- Job: holds the drive that swings a robotic hand's thumb, by one side only, and passes its torque to the palm frame.
- Datum: the drive's output axis at its middle plane; x along the axis, y to the drive's back, z along its motor.
- Drive: side face at x = -5.5. A land on it, 3.2 mm along y and 7.2 mm along z, stands at x = -5.7, with M1.6 threads at (y, z) = (8, 2) and (8, -2). A key on that face, y 2.9 to 4.9 and z -7 to -5.2, stands 1 mm proud of the land. The drive's back is flat at y = 10.2 from z = -7 to 0 and rounds off above.
- Frame: flat face at y = -11.8, with M2 clearance holes at x = -7.95, z = ±3.5.
- Neighbours: a rib of the palm cover at x = -10.5; the cover's wall at y = 13.8.
- Load: 0.9 N·m about x, either way; and 37 N across the drive's shaft at x = 7.5, either way, from 6.5 N at the thumb's tip.
- Dry rooms.
- 300 a year.

The drive's other side has to stay free for the thumb, so the mount is a single upright plate, milled from 6061-T6 bar. It is 4.5 mm thick, which leaves 1.25 mm beside the M2 threads in its foot and 0.3 mm to the cover's rib.

The foot is 13.6 mm long. If 0.9 N·m tips the plate about one end, the far screw is 10.3 mm away and takes 87 N. The 37 N from the thumb, when it pulls away from the frame, also tips the plate about the foot's outer edge: 37 N x 17.7 mm / 2.25 mm is 291 N, or 146 N a screw. Together that is 233 N, or 113 MPa in an M2, far below the 640 MPa at which a class 8.8 screw yields. The threads are 5 mm deep.

Torque enters through the key, in a seat 1.1 mm deep that runs out at the plate's edge. One key gives a force but no couple, so the M1.6 screws have to push back: 0.9 N·m over the 6 mm between key and screws is 150 N, or 75 N across each, 59 MPa if the clamp slips. The thumb's 37 N also tips the drive on its narrow land and pulls each screw with 153 N, or 120 MPa. Their heads are sunk and bear on 1.75 mm. A 2 mm ledge reaches over the drive's back with 0.03 mm of play, and steadies it as well. There is a 5.2 mm hole on the axis.

CAD program (OpenSCAD, mm):

```openscad
// Swing mount. Holds the swing module by one side, with a ledge against its back; drawn in that module's frame.

$fn = 96;
eps = 0.01;

THUMB_Y = -9;
SWING_BACK = 3.2;  // with THUMB_Y, places the drive's axis in the hand, where WEB_FRONT is the palm frame's face
CASE_BACK = 10.2;
CASE_FOOT = -7;
GAP_HALF = 5.7;  // the land that the drive is screwed by, and the plate's face that closes on it
CASE_SCREWS = [[8, -2], [8, 2]];
CASE_KEY = [2.9, 4.9, CASE_FOOT, -5.2];
KEY_SEAT = [0.6, 0.8, 6.8];
HEAD_ROOM_D = 3.4;
CLOSE_16 = 1.7;  // ISO 273 fine
LONG_SEAT = 7.45;
MOUNT_T = 4.5;
MOUNT_HALF = 6.8;
MOUNT_SCREW = 3.5;
WEB_FRONT = 6;

SWING_Y = THUMB_Y + SWING_BACK;
sole = SWING_Y - WEB_FRONT;
outer = -GAP_HALF - MOUNT_T;

// Places children across x; their axes are y and z, and they rise toward +x.
module side(x) {
    translate([x, 0, 0]) rotate([90, 0, 90]) children();
}

// Places children across y; their axes are x and z, and they rise toward -y.
module front(y) {
    translate([0, y, 0]) rotate([90, 0, 0]) children();
}

// A rectangle by its limits.
module span(a0, a1, b0, b1) {
    translate([a0, b0]) square([a1 - a0, b1 - b0]);
}

// Round bars that stand on the sketch plane.
module rounds(centres, d, depth) {
    for (c = centres) translate(c) cylinder(d = d, h = depth);
}

// Counterbored holes for M1.6 screws through the plate.
module screw_seats() {
    side(outer - eps) {
        rounds(CASE_SCREWS, CLOSE_16, MOUNT_T + 2 * eps);
        rounds(CASE_SCREWS, HEAD_ROOM_D, -LONG_SEAT - outer + eps);
    }
}

// Room for the drive's key: a bar right across the drive, of which the plate meets one end. It ends just past the key.
module key_seat() {
    overrun = KEY_SEAT[0];
    corner = KEY_SEAT[1];
    floor_x = KEY_SEAT[2];
    side(-floor_x)
        linear_extrude(2 * floor_x)
            offset(r = corner) offset(delta = -corner)
                span(CASE_KEY[0], CASE_KEY[1], CASE_KEY[2] - overrun, CASE_KEY[3] + overrun);
}

difference() {
    side(outer) {
        linear_extrude(MOUNT_T)
            span(sole, CASE_BACK + 2, -MOUNT_HALF, MOUNT_HALF);
        linear_extrude(MOUNT_T + 2)
            span(CASE_BACK + 0.03, CASE_BACK + 2, -MOUNT_HALF, MOUNT_HALF);
    }
    side(outer - eps) cylinder(r = 2.6, h = MOUNT_T + 2 * eps);
    screw_seats();
    key_seat();
    front(sole + 5)
        rounds([for (s = [1, -1]) [-GAP_HALF - MOUNT_T / 2, s * MOUNT_SCREW]], 2, 5 + eps);
}
```
